- **Job:** closes the magnetic circuit over the three wound limbs of a 400 kVA, 50 Hz transformer, in oil.
- **Limbs:** 300 mm apart. Each is stepped: 140, 130, 115, 95, 70 and 40 mm wide over depths of 100, 128, 154, 176, 192 and 206 mm.
- **Joints:** the outer limbs end in 45° mitres. The centre limb ends in a 90° point on the yoke's mid-line. The limbs' sheets are laid a few at a time and end alternately 5 mm to either side of the mean joint; the model draws them as 18 thicker books.
- **Loss:** the limbs run at 1.59 T. The whole core weighs 517 kg and may lose 410 W, joints included.
- **Assembly:** goes on after the coils are lowered over the limbs, and must come off again for repair. Two clamps then squeeze it from front and back.
- **Earth:** a strap 20 x 0.5 mm enters 50 mm deep from above, 220 mm left of the yoke's centre and 40 mm in front of it.
- **Number:** 300 a year.

The core may lose 410 / 517 = 0.79 W/kg. I use 0.23 mm grain-oriented steel at 0.65 W/kg. With a fifth more for the joints that makes 0.78, so the margin is thin and must be tested.

The strips are sheared and stacked loose. A solid or bonded yoke couldn't be laced between the limbs' books once the coils are on, nor taken out for a repair.

The section repeats the limbs' six steps, so the flux density stays at 1.59 T. The yoke is 600 + 140 = 740 mm long on top. Its ends are mitred at 45°, and a 90° notch underneath takes the centre limb's point, so the flux turns the corner where one grain direction meets the other.

The 18 books are shifted by 5 mm, left and right in turn. Neighbouring joints therefore lap by 10 mm, and flux can pass a gap through the sheets beside it. These books are only the model's: the middle ones are 12.5 mm thick, or over 50 sheets, and joints lapped so coarsely would cost more loss than the thin margin bears. The yoke itself must be laced two or three sheets at a time, in step with the limbs.

The sheets part by 0.5 mm over a width of 20 mm for the earth strap.

The model, in CadQuery:

```python
"""Top yoke."""

import cadquery as cq

LIMB_PITCH = 300
PACKETS = [(140, 100), (130, 128), (115, 154), (95, 176), (70, 192), (40, 206)]  # sheet width, stack over both packets
CORE_W = PACKETS[0][0]
CORE_LAP = 10  # at each mitre, from one book of sheets to the next
MIDDLE_BOOKS = 8  # the books are thicker than the few sheets that are laid at a time
BOOK_FACES = sorted({*(PACKETS[0][1] * (i / MIDDLE_BOOKS - 0.5) for i in range(MIDDLE_BOOKS)), *(s * stack / 2 for _, stack in PACKETS for s in (-1, 1))})
STRAP_X = -220
STRAP_Y = -40
STRAP_W = 20
STRAP_T = 0.5
STRAP_TUCK = 50


def core_leg(length, mitres):
    """Books of sheets along x and square to y; each is cut to mitres(shift) in x and z, and the shift changes sides from book to book, so that the joints lap."""
    piece = cq.Workplane("XY")
    for i, (front, back) in enumerate(zip(BOOK_FACES, BOOK_FACES[1:])):
        width = next(width for width, stack in PACKETS if stack > abs(front + back))
        plane = cq.Workplane("XZ", origin=(0, back, 0))
        sheets = plane.rect(length + CORE_W, width).extrude(back - front)
        book = (
            cq.Workplane("XZ", origin=(0, back, 0))
            .polyline(mitres((-1) ** i * CORE_LAP / 2))
            .close()
            .extrude(back - front)
            .intersect(sheets)
        )
        piece = piece.union(book)
    return piece


def make_bottom_yoke():
    end, w = LIMB_PITCH, CORE_W / 2 + 1
    corners = [(-end - w, -w), (end + w, -w), (end - w, w), (w, w), (0, 0), (-w, w), (w - end, w)]
    return core_leg(2 * end, lambda shift: [(x + shift, z) for x, z in corners])


# the sheets part for the earth strap
strap_gap = cq.Workplane("XY").box(STRAP_W, STRAP_T, 2 * STRAP_TUCK).translate((STRAP_X, STRAP_Y, CORE_W / 2))

result = make_bottom_yoke().rotate((0, 0, 0), (0, 1, 0), 180).cut(strap_gap)
```
